The first axis of a robot arm is hollow, so its motor stands to one side and drives this wheel on the reducer's input.

- Datum: the end face of the reducer's hollow input, 110 mm across, bore 71 mm, with eight M6 threads on a 92 mm circle, 13 mm deep.
- A fixed cable tube, 60 mm across, runs through the middle.
- Motor pinion: 22 straight teeth, module 2.5, 20°, 117.5 mm from the axis. It is 22 mm wide and runs from 4 mm below the datum to 18 mm above.
- Room: 193 mm across, from 14 mm below the datum to 22 mm above, filled with grease.
- Torque 21 N m rated and 63 N m peak, at up to 1,200 rpm, in both directions.
- Play at the teeth shows at the tool, so the wheel must run true.
- 200 a year.

Module and centre distance leave one answer: 2 × 117.5 / 2.5 − 22 = 72 teeth. The tip circle is 185 mm, with 4 mm free all round.

Running true comes first. A recess 3 mm deep fits over the input's 110 mm rim and centres the wheel. It is ground after hardening, so the screws only clamp. No grinding wheel reaches into a sharp inner corner, and the radius left there could hold the rim off the floor. So a groove runs round that corner, 1 mm wide and 0.3 mm deep in both wall and floor, turned before hardening. The other 2 mm of the wall centre the rim. The 74 mm bore clears the cable tube by 7 mm.

The face is 20 mm, 1 mm inside the pinion at each end, so small errors in height cost no contact. Peak tooth force is 63 / 0.09 = 700 N, light for this width. The web is turned down to 14 mm, which sinks the M6 heads flush with the face.

The blank is 42CrMo4: turned, drilled, hobbed and hardened to 48 HRC. We have no tooth grinder, so the teeth stay as hobbed. The reducer behind divides the play that this leaves.

The model, in CadQuery:

```python
"""J1 wheel. z = 0 is its lower face, 3 mm below the end face of the reducer's input; up leads away from the reducer."""

import math
import cadquery as cq

BOTH = (-1, 1)
M6_CLEAR = 6.6
RV1_BORE, RV1_HUB = 71, (110, 92, 8)
J1_MODULE, J1_TEETH, J1_FACE, WHEEL_PILOT, BACKLASH = 2.5, 72, 20, 3, 0.15


def polar(r, angle):
    return r * math.cos(math.radians(angle)), r * math.sin(math.radians(angle))


def flank(pitch_r, teeth, module, pressure, r):
    """Half the angle that an involute tooth takes at radius r."""
    base = pitch_r * math.cos(math.radians(pressure))
    involute = lambda radius: math.tan(a := math.acos(min(base / radius, 1))) - a
    return math.degrees(math.pi / (2 * teeth) - BACKLASH / (2 * pitch_r) + involute(pitch_r) - involute(r))


def gear_outline(pitch_r, teeth, module, pressure=20):
    """Involute teeth, the first toward +x."""
    root, tip, step = pitch_r - 1.25 * module, pitch_r + module, 360 / teeth
    radii = (pitch_r - 1.02 * module, pitch_r, tip)
    half = [flank(pitch_r, teeth, module, pressure, r) for r in radii]
    outline = cq.Workplane("XY").moveTo(*polar(radii[0], -half[0]))
    for k in range(teeth):
        rise, fall = ([polar(r, k * step + way * h) for r, h in zip(radii, half)] for way in BOTH)
        outline = (
            outline.threePointArc(rise[1], rise[2])
            .lineTo(*fall[2])
            .threePointArc(fall[1], fall[0])
            .threePointArc(polar(root, (k + 0.5) * step), polar(radii[0], (k + 1) * step - half[0]))
        )
    return outline.close()


def turned(points):
    """A solid of revolution about z through (radius, z) points."""
    return cq.Workplane("XZ").polyline(points).close().revolve(360, (0, 0), (0, 1))


WHEEL_R = J1_MODULE * J1_TEETH / 2
WHEEL_BORE = RV1_BORE + 3
WHEEL_WEB = 14
WHEEL_RECESS = [(78, J1_FACE), (64, WHEEL_WEB)]
RIM_R, RELIEF_W, RELIEF_DEEP = RV1_HUB[0] / 2, 1, 0.3  # the groove in the centring recess's corner, turned before hardening, clears the grinding wheel's edge
RELIEF = [(RIM_R - RELIEF_W, WHEEL_PILOT - RELIEF_W), (RIM_R + RELIEF_DEEP, WHEEL_PILOT - RELIEF_W),
          (RIM_R + RELIEF_DEEP, WHEEL_PILOT + RELIEF_DEEP), (RIM_R - RELIEF_W, WHEEL_PILOT + RELIEF_DEEP)]

# no machine here grinds teeth, so those of both gears stay as hobbed and hardened
result = (
    gear_outline(WHEEL_R, J1_TEETH, J1_MODULE)
    .extrude(J1_FACE)
    .cut(turned([(0, J1_FACE), *WHEEL_RECESS, (0, WHEEL_WEB)]))
    .faces("<Z").workplane(origin=(0, 0, 0))
    .hole(WHEEL_BORE)
    .faces("<Z").workplane(origin=(0, 0, 0))
    .polarArray(RV1_HUB[1] / 2, 0, 360, RV1_HUB[2])
    .hole(M6_CLEAR)
    .faces("<Z").workplane(origin=(0, 0, 0))
    .circle(RIM_R)
    .cutBlind(-WHEEL_PILOT)  # centred on the reducer's input
    .cut(turned(RELIEF))
)
```
